A hand-pushed table needs a clamp that grips a fixed steel bar, so that a fine screw can then shift the table against it. The bar is 10 mm wide and 16 high; take its middle and its foot as datum. The surface beside it lies 2 above the foot. The fine screw, M6 x 0.5, runs parallel to the bar, centred over it at height 30, and a 9 mm spring round that screw presses on one end of the clamp. The table's bracket has two stops 48 apart, from height 22 up, with a back face 11.3 from the bar's middle; the clamp must shift 3 each way between them. An M5 x 12 thumb screw locks it against 20 N along the bar. We need 240 a year.

Brass C360 suits a piece that slides on steel and carries a fine thread: it does not gall and it cuts cleanly. It is milled from a block on both sides, cross-drilled in a jig and nickel plated.

Length is 48 less twice 3, so 42. A slot straddles the bar, 0.02 clear on one side and 0.6 on the other. The lock screw enters on the loose side at height 12 and pulls the close side flat against the bar, so locking hardly shifts the table. Finger-tight at 0.3 N m, an M5 screw presses with about 300 N; at a friction of 0.15 on two faces that holds 90 N.

The underside starts at height 4, clear of the surface beside the bar, and the slot's roof clears the bar's top by 1. The M6 x 0.5 thread is kept to the middle 12 mm, and both ends are opened to 6.6, so the tap cuts a short, true thread.

The part in build123d (millimetres):

```python
"""Brake shoe."""

from collections import namedtuple
from build123d import *

RIGHT = (1, 0, 0)
BACK = (0, 1, 0)
SIDES = (-1, 1)


class Room(namedtuple("Room", "x y z")):
    """What a piece takes up, from and to on each axis. Here x runs along the bar, y across it from its middle, and z up from its foot."""

    @property
    def origin(self):
        return (mid(self.x), mid(self.y), self.z[0])

    @property
    def place(self):
        return Pos(self.origin)


def mid(span):
    return (span[0] + span[1]) / 2


def size(span):
    return span[1] - span[0]


def seat(point, way, along=None):
    return Plane(point, x_dir=along, z_dir=way).location


BAR_W = 10
BAR_H = 16
SHOE = Room((-21, 21), (-11, 13), (4, 38))
SHOE_SLOT = (-BAR_W / 2 - 0.02, BAR_W / 2 + 0.6)  # the play lies on the lock screw's side
FINE_Z = 30
LOCK_Z = 12
FINE_D = 6
ADD, CUT = Mode.ADD, Mode.SUBTRACT


def prism(axis, corners, span, mode=ADD):
    """Sketches corners (u, v) or (u, v, radius) across the axis, u and v in the order x, y, z, and extrudes them over span."""
    plane = {"X": Plane.YZ.offset(span[0]), "Y": Plane.XZ.offset(-span[1]), "Z": Plane.XY.offset(span[0])}[axis]
    with BuildSketch(mode=Mode.PRIVATE) as sketch:
        Polygon(*[c[:2] for c in corners], align=None)
        for radius in sorted({c[2] for c in corners if len(c) > 2 and c[2]}):
            spots = [Vector(*c[:2]) for c in corners if len(c) > 2 and c[2] == radius]
            fillet([v for v in sketch.vertices() if any((Vector(v) - p).length < 1e-4 for p in spots)], radius)
    add(Solid.extrude(plane * sketch.face(), plane.z_dir * size(span)), mode=mode)


def oblong(u, v, radius=0):
    return [(u[0], v[0], radius), (u[1], v[0], radius), (u[1], v[1], radius), (u[0], v[1], radius)]


def block(x, y, z, mode=ADD, radius=0, axis="Z"):
    u, v, span = {"X": (y, z, x), "Y": (x, z, y), "Z": (x, y, z)}[axis]
    prism(axis, oblong(u, v, radius), span, mode)


def revolved(profile):
    """A solid of revolution about z from corners (diameter, z)."""
    return Solid.revolve(Face(Wire.make_polygon([(d / 2, 0, z) for d, z in profile])), 360, Axis.Z)


def turned(profile, seats=None, mode=ADD):
    shape = revolved(profile)
    add([shape.moved(s) for s in seats or [Pos()]], mode=mode)


def rod(d, span, seats=None, mode=ADD, edge=0):
    side = [(d - 2 * edge, span[0]), (d, span[0] + edge), (d, span[1] - edge), (d - 2 * edge, span[1])] if edge else [(d, span[0]), (d, span[1])]
    turned([(0, span[0]), *side, (0, span[1])], seats, mode)


def holes(d, depth, seats):
    rod(d, (-depth, 0), seats, CUT)


with BuildPart() as shoe:
    block(*SHOE, radius=3)
    block(SHOE.x, SHOE_SLOT, (0, BAR_H + 1), CUT)
    holes(5, SHOE.y[1] - BAR_W / 2, [seat((0, SHOE.y[1], LOCK_Z), BACK)])
    holes(FINE_D, size(SHOE.x), [seat((SHOE.x[1], 0, FINE_Z), RIGHT)])  # M6 x 0.5
    holes(FINE_D + 0.6, 15, [seat((s * SHOE.x[1], 0, FINE_Z), (s, 0, 0)) for s in SIDES])

result = shoe.part
```
